We need a support for the inboard end of a mower's lift-actuator pivot. Datum: the pivot axis and the inner face of the 3 mm steel side plate.

- An M10 bolt passes through the plate and a clamped sleeve of 10.5 mm bore, 24 mm outside and 16 mm at the actuator's eye. The sleeve ends 45.5 mm from the plate; your piece closes that end and takes the nut.
- The actuator's eye, 28 mm across and 8 mm thick, turns on the sleeve with its middle 41 mm from the plate.
- The actuator runs forward, rising 1 to 4 degrees. Its body starts 24 mm ahead of the axis. Behind the axis, 90 mm is free.
- It pushes and pulls up to 1,500 N, and may have to hold 3,600 N when the deck jolts.

Outdoors, wet, vibrating. 1,000 a year.

The eye sits 41 mm off a thin plate, so the bolt needs support at both ends. I use one L of 4 mm S235, laser cut and folded once: a cheek across the sleeve's end, and a leg back to the side plate, where it is welded.

The leg stands behind the axis, its inner face 36 mm away, clear of the eye's 14 mm radius. Forward, the cheek stops at 16 mm, 8 mm short of the actuator's body, and its corners are cut off by 10 mm. The piece is 44 mm wide with an 11 mm hole for the bolt.

The gap between cheek and plate is 45.8 mm. Exactly the sleeve's 45.5 mm would leave no play to slide the sleeve in once the bracket is welded, so the leg is 0.3 mm longer. A 45.8 mm gauge holds the gap during welding; the bolt then draws the cheek onto the sleeve.

The leg lies flat across the pull, its weak direction. The clamped sleeve is far stiffer in itself (about 15,700 mm⁴ against 235), but it stands on the 3 mm plate, which has to take 3,600 N × 41 mm = 148 N·m and tilts under it. The bracket steadies the sleeve's end and widens its footing, so its leg and cheek bend too, and the sleeve can't be counted on to spare them. The side plate around this joint should be load tested at 3,600 N, and the bracket with it.

CAD program (CadQuery, mm):

```python
"""Anchor bracket. The second cheek of an actuator's rear pivot. The origin is on the pivot axis at the sleeve's inboard end, 45.5 mm from the side plate; z points to the side plate, x to the rear."""

import cadquery as cq

CLEAR = {4: 4.5, 6: 6.6, 8: 9, 10: 11, 12: 13}  # clearance holes, ISO 273
PLATE_T = 4
SIDE_Y, SIDE_T = 523, 3
INNER_Y = SIDE_Y - SIDE_T
CRANK_Y = 479
CRANK_T = 8
TANG_PLAY = 0.5
ANCHOR_Y = CRANK_Y - CRANK_T / 2 - TANG_PLAY
SLEEVE_L = INNER_Y - ANCHOR_Y
SLEEVE_PLAY = 0.3  # the sleeve slides in after welding; the bolt then draws the cheek onto it

bracket = (
    cq.Workplane("XZ")
    .polyline([
        (-16, -PLATE_T - SLEEVE_PLAY),
        (40, -PLATE_T - SLEEVE_PLAY),
        (40, SLEEVE_L),
        (40 - PLATE_T, SLEEVE_L),
        (40 - PLATE_T, -SLEEVE_PLAY),
        (-16, -SLEEVE_PLAY),
    ])
    .close()
    .extrude(22, both=True)
)
# the bend: inside radius PLATE_T
bracket = bracket.edges("|Y and >X and <Z").fillet(2 * PLATE_T)
bracket = bracket.edges(cq.selectors.NearestToPointSelector((40 - PLATE_T, 0, -SLEEVE_PLAY))).fillet(PLATE_T)
bracket = bracket.edges("|Z and <X").chamfer(10)
bracket = bracket.faces("<Z").workplane(origin=(0, 0, 0)).hole(CLEAR[10])

result = bracket
```
